On a small robot's decorative wheel arm, this bracket catches the lower end of a sloping strut. Measure from the centre of the arm's round end, on its back face, with y up and z outward. The arm points to -x and rises 2.5 degrees; it is 6 mm thick, with a rim 1 mm higher, a round end of 35.5 mm radius, sides that bow out at 400 mm radius toward a tip of 9 mm radius centred 83 mm out, and a swell that climbs from a 79 x 62 mm oval at z 6, centred 7 mm toward the tip, to a 48 mm circle at z 12. Two 2.6 mm holes for 2.2 x 9.5 mm screws from behind lie on its centreline, 36 and 43 mm out; the arm is hollow there, and the heads bear at z 4. The strut is a 4 mm rod coming down at 30 degrees from the tip's side, its end, tapped M2, at x -23.3, y 39.5, z 5. The arm's hub ring stands out to z 15.5, and nothing may pass it. Knocks are the only load. Twenty a year.

The rod ends beside the arm, not on it, so the bracket has two parts: a plate that lies on the arm and a head that reaches over its upper edge.

The plate's underside lies on the arm's rim and follows its swell, with 0.2 mm of room at the edge. It therefore seats in one position only. Its face ends at z 15.5, level with the hub ring. Two 1.8 mm pilots take thread-forming screws from behind, so none shows.

The head is 10 mm thick and centred on the rod. A 4.3 mm hole takes the rod up to a 3.5 mm wall, and an M2 screw from the far side pulls it against that wall.

A form fitted to a curved surface, twenty a year, is a case for sintered PA12.

The model, in CadQuery:

```python
"""Strut bracket left."""

import math
import cadquery as cq

WHEEL_R = 50
AXLE_X = 100  # half the wheelbase
CLEAR = {2: 2.4, 2.2: 2.6, 2.5: 2.9, 2.9: 3.3, 3: 3.4, 4: 4.5}
PILOT = {2.2: 1.8, 2.9: 2.3}
PRINT_PLAY = 0.3  # of a seat that is used as it is sintered
ARM_Y, ARM_R, ARM_TIP_R, ARM_TIP_X, ARM_SIDE_R, ARM_TILT = 129, 35.5, 9, 83, 400, 2.5
ARM_T = 6
ARM_SWELL, ARM_SWELL_X, ARM_SWELL_Z, ARM_RING_R, ARM_RING_Z = (39.5, 31), 7, 12, 23.5, 15.5
BRACKET_SCREW_XS = (36, 43)
BRACKET_PLATE = [(29, -14), (20, 30), (20, 33), (30.5, 31), (35, 11), (48, 4), (48, -5), (36, -13)]
BRACKET_HEAD, BRACKET_HEAD_Z = [(20, 30), (19, 41), (27, 46), (31, 37), (30.5, 28)], 10
STRUT_Y, STRUT_TOP, STRUT_SLOPE = 134, (10, 128), 30
TUBE_L = 55
ROD_D = 4
ROD_L = 30
ROD_IN = 8
ROD_SEAT_T = 3.5


def polar(r, degrees):
    return r * math.cos(math.radians(degrees)), r * math.sin(math.radians(degrees))


def arm_plan(z, inset=0):
    """A teardrop with its tip toward +x: two circles and two long arcs that touch both."""
    big, small = ARM_SIDE_R - ARM_R, ARM_SIDE_R - ARM_TIP_R
    x = (big ** 2 - small ** 2 + ARM_TIP_X ** 2) / (2 * ARM_TIP_X)
    centre, tip = cq.Vector(x, -math.sqrt(big ** 2 - x ** 2)), cq.Vector(ARM_TIP_X, 0)
    to_a, to_b = (cq.Vector(0, 0) - centre).normalized(), (tip - centre).normalized()
    a, middle, b = (centre + way * (ARM_SIDE_R - inset) for way in (to_a, (to_a + to_b).normalized(), to_b))
    return (
        cq.Workplane("XY", origin=(0, 0, z))
        .moveTo(a.x, a.y)
        .threePointArc((middle.x, middle.y), (b.x, b.y))
        .threePointArc((ARM_TIP_X + ARM_TIP_R - inset, 0), (b.x, -b.y))
        .threePointArc((middle.x, -middle.y), (a.x, -a.y))
        .threePointArc((inset - ARM_R, 0), (a.x, a.y))
        .close()
    )


def arm_swell():
    return (
        cq.Workplane("XY", origin=(ARM_SWELL_X, 0, ARM_T))
        .ellipse(*ARM_SWELL)
        .workplane(offset=ARM_SWELL_Z - ARM_T)
        .center(-ARM_SWELL_X, 0)
        .circle(ARM_RING_R + 0.5)
        .loft()
    )


BRACKET_SCREWS = [(x, 0) for x in BRACKET_SCREW_XS]
STRUT_WAY = cq.Vector(*polar(1, -STRUT_SLOPE))
ROD_END = TUBE_L - ROD_IN + ROD_L


def make_strut_bracket_right():
    """Lies on an arm whose tip points to +x, and takes the end of its strut."""
    top = (AXLE_X - STRUT_TOP[0], STRUT_TOP[1] - WHEEL_R, STRUT_Y - ARM_Y)
    tilt = ((0, 0, 0), (0, 0, 1), ARM_TILT)
    plate = (
        cq.Workplane("XY", origin=(0, 0, ARM_T))
        .polyline(BRACKET_PLATE)
        .close()
        .extrude(ARM_RING_Z - ARM_T)
        .faces(">Z")
        .edges()
        .chamfer(0.6)
    )
    head = cq.Workplane("XY").polyline(BRACKET_HEAD).close().extrude(BRACKET_HEAD_Z)
    screws = cq.Workplane("XY").pushPoints(BRACKET_SCREWS).circle(PILOT[2.2] / 2).extrude(ARM_RING_Z - 1.2)
    bracket = (
        plate.union(head)
        .cut(arm_plan(0, -0.2).extrude(ARM_T + 1).rotate(*tilt))
        .cut(arm_swell().rotate(*tilt))
        .cut(screws.rotate(*tilt))
    )
    strut = cq.Plane(origin=top, xDir=(0, 0, 1), normal=(-STRUT_WAY.x, STRUT_WAY.y, 0))
    for d, start, end in (
        (ROD_D + PRINT_PLAY, TUBE_L, ROD_END),
        (CLEAR[2], ROD_END, ROD_END + ROD_SEAT_T),
        (4.4, ROD_END + ROD_SEAT_T, ROD_END + 10),
    ):
        bracket = bracket.cut(cq.Workplane(strut).workplane(offset=start).circle(d / 2).extrude(end - start))
    return bracket


result = make_strut_bracket_right().mirror("YZ")
```
